The power transistors of a robot joint's motor drive sit under its circuit board, above a ledge in the aluminium housing. The ledge is to take their heat.

- Ledge: a flat arc of 46 mm radius, spanning 41° between the centres of its round ends, 3.6 mm wide.
- The transistors' faces stand 0.7 mm above it, give or take 0.2 mm.
- The housing is bare metal there and the transistors work at 48 V, so the two must stay insulated.
- Heat path: no more than 2 K per watt, counted over the whole ledge.
- The board is lowered from above, and nobody can see or reach the gap then.
- 12,000 a year.

The gap varies by 0.2 mm and must conduct heat but not current. That suits a soft silicone gap filler with ceramic in it, 6 W/(m K), cut from sheet on a steel-rule die.

I take 1 mm sheet. The board squeezes it to 0.7 mm, and at the widest gap of 0.9 mm it still touches both sides.

The outline follows the ledge, since every bit of width counts on a strip of 3.6 mm. Its area is about 129 mm², so the resistance is 0.0007 / (6 × 0.000129) = 0.9 K per watt over the whole face. Where transistors cover only part of the strip, it is higher.

The sheet is self-adhesive. It is stuck to the ledge first and stays there while the board comes down unseen.

CAD program (CadQuery, mm):

```python
"""Thermal pad."""

from math import cos, radians, sin
import cadquery as cq

LEDGE_R = 46
LEDGE_WIDTH = 3.6
HEAT_PAD = 1
LEDGE = (-94, -53)  # directions between which a cast ledge takes the bridge's heat


def polar(r, angle):
    return r * cos(radians(angle)), r * sin(radians(angle))


first, last = LEDGE
middle = (first + last) / 2
inner = LEDGE_R - LEDGE_WIDTH / 2
outer = LEDGE_R + LEDGE_WIDTH / 2

pad = (
    cq.Workplane("XY")
    .moveTo(*polar(outer, first))
    .threePointArc(polar(outer, middle), polar(outer, last))
    .tangentArcPoint(polar(inner, last), relative=False)
    .threePointArc(polar(inner, middle), polar(inner, first))
    .tangentArcPoint(polar(outer, first), relative=False)
    .close()
    .extrude(HEAT_PAD)
)

result = pad
```
